The front casters of a robot mower sit on a beam that rocks about one fixed pin. Datum: the front face of the frame's bulkhead, on the pin's axis; lengths run forward in mm.
- Bulkhead: aluminium, 10 thick, with a reamed 25 hole. A steel plate behind it has an M12 thread on the axis.
- A plastic wall, from 10 to 15 ahead, is sealed by a grommet made for a round 50 across.
- The beam's block has two plain bushes of 25 bore. Over their flanges it measures 63, and its middle lies at 65.
- In front of the block, a steel washer of 13 bore, 37 across and 3 thick, lies under the head of an M12 bolt.
- Loads: 950 N up from the casters, which swivel about axes at 65 with a trail of 80, so that it acts anywhere from 15 behind the datum to 145 ahead; 480 N rearward along the axis; and 134 N m sideways, from a 480 N blow on the bumper 280 off the axis.
- Rocking of 7.4° each way, in wet grass, without grease.
- 400 a year.

The sideways blow governs. Where the journal leaves its shoulder, 134 N m meets at most 950 N × 111.6 mm = 106 N m at right angles, with the casters still swung forward after backing: 171 N m together. A 25 mm journal with a 13 mm bore has a section modulus of 1410 mm³, so the stress is about 121 MPa. Tempered 42CrMo4 has ample reserve.

The pin is turned from bar and nickel-plated, for a smooth face in dry bushes. It is drilled right through, so one long M12 bolt clamps it to the bulkhead.

A 50 mm collar bears on the aluminium and spreads that clamping force. The same collar is the round that the grommet seals on. Behind it a 9 mm spigot centres the pin in the reamed hole.

The collar ends at 33.4 mm and the journal at 96.6 mm. The 63 mm block therefore has 0.1 mm of play at each end, between the collar and the washer. The washer must not be left out: the bolt's head is only 18 mm across flats and would pass through the 25 mm bushes, so the 37 mm washer alone keeps the beam on the pin.

The model, in build123d:

```python
"""Pivot pin."""

import math
from build123d import *

PLAY = 0.1
BULKHEAD_T = 10
BULKHEAD_Y = -789
BEAM_Y = -854
BLOCK_L = 60
PIN_D = 25
PIN_BORE = 13
BUSH_COLLAR = 1.5
PIVOT_COLLAR = 50
PIN_SHOULDER, PIN_END = [BULKHEAD_Y - BEAM_Y + s * (BLOCK_L / 2 + BUSH_COLLAR + PLAY) for s in (-1, 1)]  # forward from the bulkhead
PIVOT_PIN = [(PIN_BORE / 2, 1 - BULKHEAD_T), (PIN_D / 2 - 0.05, 1 - BULKHEAD_T, 0.5), (PIN_D / 2 - 0.05, 0), (PIVOT_COLLAR / 2, 0, 1), (PIVOT_COLLAR / 2, PIN_SHOULDER, 1), (PIN_D / 2 - 0.03, PIN_SHOULDER), (PIN_D / 2 - 0.03, PIN_END, 1), (PIN_BORE / 2, PIN_END)]


def outline(points, plane=Plane.XY):
    """A face through (x, y) or (x, y, corner radius)."""
    spots, edges, ends = [Vector(*p[:2]) for p in points], [], []
    for k, p in enumerate(points):
        a, b = (spots[k - 1] - spots[k]).normalized(), (spots[(k + 1) % len(spots)] - spots[k]).normalized()
        r, half = p[2] if len(p) > 2 else 0, math.radians(a.get_angle(b) / 2)
        ends.append([spots[k] + v * (r / math.tan(half)) for v in (a, b)])
        if r:
            edges.append(Edge.make_three_point_arc(ends[k][0], spots[k] + (a + b).normalized() * (r / math.sin(half) - r), ends[k][1]))
    edges += [Edge.make_line(ends[k - 1][1], ends[k][0]) for k in range(len(spots)) if (ends[k - 1][1] - ends[k][0]).length > 1e-6]
    face = Face(Wire(edges))
    return plane * (face if face.normal_at().Z > 0 else -face)


def chamfered(profile):
    """A turned profile (r, z) or (r, z, chamfer) as plain corners."""
    out = []
    for k, (r, z, *size) in enumerate(profile):
        if not size:
            out.append((r, z))
            continue
        for other in (profile[k - 1], profile[(k + 1) % len(profile)]):
            share = size[0] / math.dist((r, z), other[:2])
            out.append((r + (other[0] - r) * share, z + (other[1] - z) * share))
    return out


profile = PIVOT_PIN

with BuildPart() as part:
    revolve(outline(chamfered(profile), Plane.XZ), Axis.Z)

result = part.part
```
